Loose parts, up to 2 kg of them, are tipped into this chute, which shakes them forward and drops them on a tray. It lies on a bar 50 mm wide that spans x = -45 to 119 mm, with x to the rear and z up from the bar's top, and M5 threads at x = -20 and 90 on the centre line. The tray's pocket begins at x = -191 and reaches forward from there; its rim is 43 mm lower. The bar moves ±0.5 mm at 50 Hz, along a line 20° above the horizontal. Parts may be as small as a few millimetres, must not be marked by rust or flaking paint, and must not escape at the rear. Production is 120 a year.

Stainless sheet, 1.5 mm thick, needs no coat that parts could rub off. It is cut by laser and folded into a trough 322 mm long, 125 wide and 46 high, open at the front.

The mouth ends at x = -200, 9 mm over the tray's pocket, and so stands 155 mm out from the bar. As a flat sheet, that length would sag by about 0.7 mm under its share of 20 N and flap at 50 Hz. The folded sides raise the section's stiffness well over a thousandfold, so the mouth moves with the bar.

At the rear the sides lap the back, which is bent up between them with a gap of 0.3 mm. Below, the bends' reliefs alone would leave an opening of 4.5 mm in each rear corner of the floor, through which the smallest parts could escape. So a 4 mm length of 4 mm square stainless bar closes each: it is set against the ends of both bends and under the walls, TIG-welded tight from outside, and pickled so that the weld doesn't rust. The sides' upper front corners are rounded to 8 mm, since hands pass there.

Two 5.5 mm holes on the centre line hold it to the bar. All edges are brushed.

CAD program (build123d, mm):

```python
"""Chute."""

import math
from functools import cache
from build123d import *

CLEAR = {3: 3.4, 4: 4.5, 5: 5.5, 6: 6.6, 8: 9, 12: 13.5}
CUT = Mode.SUBTRACT
UNIT = {"x": Vector(1, 0, 0), "y": Vector(0, 1, 0), "z": Vector(0, 0, 1)}
CENTRE = ((0, 0),)


def oblong(x0, x1, y0, y1, r=0):
    with BuildSketch() as s, Locations(((x0 + x1) / 2, (y0 + y1) / 2)):
        if r:
            RectangleRounded(abs(x1 - x0), abs(y1 - y0), r)
        else:
            Rectangle(abs(x1 - x0), abs(y1 - y0))
    return s.sketch


def rounds(d, at=CENTRE):
    with BuildSketch() as s, Locations(*at):
        Circle(d / 2)
    return s.sketch


def plane_at(level, along):
    """Sketch plane across an axis; its coordinates are the two other axes in the order x, y, z."""
    return {"x": Plane.YZ.offset(level), "y": Plane.XZ.offset(-level), "z": Plane.XY.offset(level)}[along]


def pad(sketch, start, end, along="z", mode=Mode.ADD, taper=0):
    faces = (plane_at(start, along) * sketch).faces()
    way = UNIT[along] * math.copysign(1, end - start)
    extrude([f if f.normal_at().dot(way) > 0 else -f for f in faces], abs(end - start), taper=taper, mode=mode)


def pocket(sketch, start, end, along="z", taper=0):
    pad(sketch, start, end, along, CUT, taper)


def bore(d, start, end, at=CENTRE, along="z"):
    pocket(rounds(d, at), start, end, along)


CHUTE_SCREWS = [(-20, 0), (90, 0)]
CHUTE_X, CHUTE_W, CHUTE_H, CHUTE_T, CHUTE_CORNER_R, CHUTE_SEAM = (-200, 122), 125, 46, 1.5, 8, 0.3
CHUTE_PLUG = 4  # a length of square bar in each rear corner


def bent_flange(length, high, t, at=(0, 0), angle=0, parent=Location()):
    """A flange that rises by a bend of one thickness' radius. at: the middle of its outer edge; angle: the way it faces."""
    with BuildPart() as p:
        with BuildSketch(Plane.XZ) as section:
            with BuildLine():
                Polyline((-2 * t, t), (-2 * t, 0))
                RadiusArc((-2 * t, 0), (0, 2 * t), -2 * t)
                Polyline((0, 2 * t), (0, high), (-t, high), (-t, 2 * t))
                RadiusArc((-t, 2 * t), (-2 * t, t), t)
            make_face()
        extrude(amount=length / 2, both=True)
    add(p.part.moved(parent * Pos(*at) * Rot(0, 0, angle)))


CHUTE_SIDE_END, CHUTE_WALL_Z = CHUTE_X[1] - 3 * CHUTE_T, 3 * CHUTE_T
CHUTE_FLANGES = [(CHUTE_SIDE_END - CHUTE_X[0], ((CHUTE_X[0] + CHUTE_SIDE_END) / 2, side * CHUTE_W / 2), side * 90) for side in (-1, 1)] + [(CHUTE_W - 6 * CHUTE_T,
    (CHUTE_X[1], 0), 0)]


def chute_floor():
    (x0, x1), y, t = CHUTE_X, CHUTE_W / 2, CHUTE_T
    return oblong(x0, CHUTE_SIDE_END, 2 * t - y, y - 2 * t) + oblong(x0, x1 - 2 * t, 3 * t - y, y - 3 * t)


def chute_side():
    """A side above its bend: round at the mouth, and lapping the back so that no part falls out there."""
    with BuildSketch() as s:
        add(oblong(*CHUTE_X, CHUTE_WALL_Z, CHUTE_H))
        fillet(s.vertices().group_by(Axis.Y)[-1].sort_by(Axis.X)[0], CHUTE_CORNER_R)
    return s.sketch


def chute_back():
    half = CHUTE_W / 2 - CHUTE_T - CHUTE_SEAM
    return oblong(-half, half, CHUTE_WALL_Z, CHUTE_H)


def chute_plug(side):
    """Lies against the ends of both bends and under the walls, and is welded in from outside: it closes the opening of the reliefs."""
    x, y = CHUTE_SIDE_END, CHUTE_W / 2 - 3 * CHUTE_T
    return oblong(x, x + CHUTE_PLUG, side * y, side * (y + CHUTE_PLUG))


@cache
def make_chute():
    with BuildPart() as p:
        pad(chute_floor(), 0, CHUTE_T)
        for length, at, angle in CHUTE_FLANGES:
            bent_flange(length, CHUTE_WALL_Z, CHUTE_T, at, angle)
        for side in (-1, 1):
            pad(chute_side(), side * CHUTE_W / 2, side * (CHUTE_W / 2 - CHUTE_T), "y")
            pad(chute_plug(side), CHUTE_WALL_Z - CHUTE_PLUG, CHUTE_WALL_Z)
        pad(chute_back(), CHUTE_X[1], CHUTE_X[1] - CHUTE_T, "x")
        bore(CLEAR[5], 0, CHUTE_T, CHUTE_SCREWS)
    return p.part


result = make_chute()
```
